Link between the lifting nut and the floating deck of a robotic mower.
- It rests loosely on the nut's flat top, and must slide up freely by as much as 60 mm when the deck rides over a bump.
- Datum: the screw's axis and the nut's top.
- It slides along an M8 screw and a fixed 6 mm rod, 19 mm to the screw's right. A 10 mm hub on the screw is its upper stop.
- The deck hangs on two steel pins, 4 mm in diameter and 18 mm long, on one line across the mower: 11 mm ahead of the screw and 4 mm above the nut. The deck's walls lie 27.3 to 31.3 mm either side of the screw.
- Load: 26 N in use, 300 N if the deck jams while rising.
- Dirt and damp; 60,000 a year.

Since the deck only rests on the nut, this part must slide easily and needs no thread. The bore round the screw is 8.3 mm at its narrow end, which clears the thread but not the 10 mm hub. The bore on the rod is 6.2 mm. Both bosses are 8 mm high.

The pins sit in a beam 51 mm long, 8 × 8 mm in section round them and 12 mm high between them. Its ends stop 1.8 mm short of the deck's walls, which keeps the pins' overhang small: 3.8 mm to the middle of a wall. In a jam each carries 150 N, so 150 × 3.8 / 6.3 = 90 MPa, which steel bears. Each pin is pressed 11 mm deep into a 3.94 mm hole.

A jam sets the beam's height. At its middle it bends under 150 × 29.3 = 4,400 N mm. If it were 8 mm high throughout, its hollowed section would have only about 50 mm³: 88 MPa if it stands alone, while acetal yields near 65 MPa. The plate beside it helps, but would leave no margin. So the walls round the hollow rise to 12 mm above the underside, with the floor at 3 mm; with their draft that gives about 107 mm³ and 41 MPa. They pass the screw's hub with 2 mm to spare. The solid ends round the pins stay 8 mm high.

Acetal slides on steel without care and grips a pressed pin. The beam is hollowed from above between the pins, so that no thick lump sinks in the mould. A 3 mm plate and a rib tie it to the bosses, and a second rib joins these. Slides form the pin holes.

CAD program (CadQuery, mm):

```python
"""Lift yoke. It rests on the nut and carries the deck by two pins, so that the deck is free to rise over a bump."""

import math
import cadquery as cq


def tan(degrees):
    return math.tan(math.radians(degrees))


WALL = 3
DRAFT = 1
BORE_DRAFT = 0.6
CUT = 70
LIFT_X = -118
GUIDE_Y = 19
YOKE_Z, YOKE_T, YOKE_PIN, YOKE_PIN_D = CUT + 93, 8, (LIFT_X - 11, CUT + 97), 4
YOKE_HALF, YOKE_HOLE = 25.5, 11
YOKE_RIM = 12  # height of the walls round the beam's hollow, which a jam bends most


def block(x0, x1, y0, y1, root, tip, radius=0, draft=DRAFT):
    profile = cq.Sketch().rect(x1 - x0, y1 - y0)
    if radius:
        profile = profile.vertices().fillet(radius).reset()
    return (
        cq.Workplane("XY", origin=((x0 + x1) / 2, (y0 + y1) / 2, root))
        .placeSketch(profile)
        .extrude(tip - root, taper=draft)
    )


def peg(x, y, root, tip, d, draft=DRAFT):
    """A round boss or core pin along z, d across at its tip."""
    height = tip - root
    return cq.Workplane(obj=cq.Solid.makeCone(d / 2 + height * tan(draft), d / 2, height, cq.Vector(x, y, root)))


cross_holes = True

x, z = YOKE_PIN[0] - LIFT_X, YOKE_PIN[1] - YOKE_Z
rib_half = 2.2 / 2 + (YOKE_T - 2) * tan(BORE_DRAFT)

yoke = (
    block(x, 8, 1 - YOKE_HALF, GUIDE_Y + 6.5, 0, WALL, 4)
    .union(peg(0, 0, 0, YOKE_T, 12.6))
    .union(peg(0, GUIDE_Y, 0, YOKE_T, 11))
    .union(block(-rib_half, rib_half, 6, GUIDE_Y - 5, 1, YOKE_T - 1, draft=BORE_DRAFT))
    .union(block(x - 4, x + 4, -YOKE_HALF, YOKE_HALF, 0, YOKE_T, 1))
    .union(block(x + 3, -5, -1.5, 1.5, 1, YOKE_T - 0.5))
    .union(block(x - 4, x + 4, YOKE_HOLE - YOKE_HALF, YOKE_HALF - YOKE_HOLE, 0, YOKE_RIM))  # higher between the pins
    .cut(block(x - 2, x + 2, YOKE_HOLE + 2 - YOKE_HALF, YOKE_HALF - YOKE_HOLE - 2, YOKE_RIM + 0.1, WALL, 0.8))
    .cut(peg(0, 0, -1, YOKE_T + 1, 8.3, BORE_DRAFT))
    .cut(peg(0, GUIDE_Y, -1, YOKE_T + 1, 6.2, BORE_DRAFT))
)
if cross_holes:
    pin = cq.Workplane("XZ", origin=(x, YOKE_HALF + 1, z)).circle((YOKE_PIN_D - 0.06) / 2).extrude(YOKE_HOLE + 1)
    yoke = yoke.cut(pin).cut(pin.mirror("XZ"))

result = yoke
```
